Lower mouth of a vertical quartz process tube: it must seal to the tube, support it, and offer a rim for a quick clamp. 30 a year.

Tube axis is the datum; z = 0 is the support fork's underside, positive downward.

- Fixed sleeve: face at z = 9, bore 91 mm, M6 threads on a 109 mm circle at 90°, 210° and 330°.
- Spacer ring in that bore: face at z = 3. An O-ring, 79 x 5 mm, lies on it and must be squeezed 20% onto the tube.
- Tube: 80 x 72 mm, ends at z = 22 on a soft ring 2 mm thick and 80.6 mm wide.
- Clamp rim: face z = 82, 94 mm in diameter, 3 mm edge, 15° back, 82 mm neck; the centring ring enters a 76.2 mm recess.
- A 68 mm plug passes through.

Vacuum pushes up with 510 N and the closing cap with 530 N; neither may load the glass. Relief pressure pushes down with 126 N. Argon. A post stands 63 mm from the axis.

Three jobs on one axis suggest one turned piece, and 304 suits vacuum and argon. It is turned from hollow bar, with the neck plunged behind the rim.

At the top a 90.8 mm spigot enters the sleeve. Its 45° inner cone wedges the O-ring onto the quartz as three M6 screws draw the flange up. A 98 mm collar, 2 mm high, then meets the sleeve and stops the squeeze at 20%. The 510 and 530 N go through this collar and not the glass.

The tube sits in an 81 mm bore with its soft ring on a ledge at z = 24. Round it the wall is 2 mm: 1,040 N over 521 mm² is 2 MPa. Below the ledge the bore is 72 mm, the same as the tube's, so the plug passes with 2 mm all round.

The screw flange is 125 mm wide and 6 mm thick, just inside the post. The rim's recess is 2.5 mm deep, with a 1 mm lead-in that gathers the rising centring ring.

The part in build123d (millimetres):

```python
"""Lower flange."""

import math
from build123d import *

RIGHT, LEFT, BACK, FRONT, UP, DOWN = (Vector(v) for v in ((1, 0, 0), (-1, 0, 0), (0, 1, 0), (0, -1, 0), (0, 0, 1), (0, 0, -1)))
CUT = Mode.SUBTRACT
MID_TOP = 930
PORTAL_TOP = 1685
TUBE_D, TUBE_BORE, TUBE_L = 80, 72, 800
FORK_T = 12
HEAD_TOP = PORTAL_TOP + FORK_T
TUBE_TOP = 11
TUBE_END = TUBE_L - (HEAD_TOP - MID_TOP) - TUBE_TOP
CUSHION_T = 2
FLANGE_D = 125
FLANGE_PCD = 109
SLEEVE_FLANGE = 9
FLANGE_Z = (11, 17)
SEAT_WALL = 2
SEAL_BORE = 81
SEAL_ROOM = 91
SEAL_PLAY = 0.2
SEAL_LEG, SEAL_LAND, SPACER_Z, SPACER_H = 6.8, 0.5, -2, 5  # a triangular gland of this leg squeezes the cord 20 %
SEAL_SEATS = ((SPACER_Z, -1), (SPACER_Z + SPACER_H, 1))  # the spacer's faces, and the way that each looks
SEAL_STOP_D = 98  # the collar bears on the sleeve, so that screws, vacuum and closing cap load the fork and not the quartz
DRAW_ANGLES = (90, 210, 330)
NECK_D = 82
RIM_D = 94
RIM_RECESS = 76.2
RIM_FACE = 82
RIM_T = 3
RIM_SLOPE = math.tan(math.radians(15))
KF_DEEP = 2.5
CLEAR = {3: 3.4, 4: 4.5, 5: 5.5, 6: 6.6}


def at(origin, up=UP, x=None):
    """The place at origin whose z axis points along up."""
    return Location(Plane(origin, x_dir=x, z_dir=up))


def polar(r, angle, z=0):
    return Vector(r * math.cos(math.radians(angle)), r * math.sin(math.radians(angle)), z)


def bolt_circle(d, z=0, angles=(45, 135, 225, 315)):
    return [polar(d / 2, angle, z) for angle in angles]


def drill(d, points, way, depth):
    with Locations(*[at(p, way) for p in points]):
        Cylinder(d / 2, depth, align=(Align.CENTER, Align.CENTER, Align.MIN), mode=CUT)


def outline(points):
    """A face through corners (u, v) or (u, v, radius)."""
    face = Face(Wire.make_polygon([p[:2] for p in points]))
    for u, v, radius in (p for p in points if len(p) == 3):
        face = face.fillet_2d(radius, [min(face.vertices(), key=lambda c: math.hypot(c.X - u, c.Y - v))])
    return face


def turned(points, mode=Mode.ADD):
    """Revolves a profile of (r, z) about the z axis."""
    revolve(outline(points).moved(Plane.XZ.location), Axis.Z, mode=mode)


def clamp_rim(rim, neck, recess, bore, face, way=1, lead_in=0):
    """The profile of a rim with a 15 degree back, from its neck round to its bore; its face looks along way."""
    back = RIM_T + (rim - neck) / 2 * RIM_SLOPE
    mouth = [(recess + 2 * lead_in, 0), (recess, lead_in)] if lead_in else [(recess, 0)]
    return [(d / 2, face - way * z) for d, z in ((neck, back), (rim, RIM_T), (rim, 0), *mouth, (recess, KF_DEEP), (bore, KF_DEEP))]


def seal_cone(seat, *diameters):
    """Diameters and levels on the cone that faces one side of the spacer."""
    face, way = seat
    return [(d, face + way * (SEAL_LEG - (d - TUBE_D) / 2)) for d in diameters]


def flange_spigot(bore, seat):
    """The profile of a flange from the tube's seat, over the coned spigot that presses the O-ring, to its outer face."""
    spigot = SEAL_ROOM - SEAL_PLAY
    root, nose = seal_cone(SEAL_SEATS[1], SEAL_BORE, spigot - 2 * SEAL_LAND)
    steps = [(bore, seat), (SEAL_BORE, seat), root, nose, (spigot, nose[1]), (spigot, SLEEVE_FLANGE)]
    steps += [(SEAL_STOP_D, SLEEVE_FLANGE), (SEAL_STOP_D, FLANGE_Z[0]), (FLANGE_D, FLANGE_Z[0]), (FLANGE_D, FLANGE_Z[1])]
    return [(d / 2, z) for d, z in steps]


seat, hub = TUBE_END + CUSHION_T, SEAL_BORE / 2 + SEAT_WALL
with BuildPart() as flange:
    rim = clamp_rim(RIM_D, NECK_D, RIM_RECESS, TUBE_BORE, RIM_FACE, lead_in=1)  # gathers the rising cap's centring ring
    turned([*flange_spigot(TUBE_BORE, seat), (hub, FLANGE_Z[1], 1), (hub, seat + 1), (NECK_D / 2, seat + 3), *rim])
    drill(CLEAR[6], bolt_circle(FLANGE_PCD, 0, DRAW_ANGLES), UP, FLANGE_Z[1])

result = flange.part
```
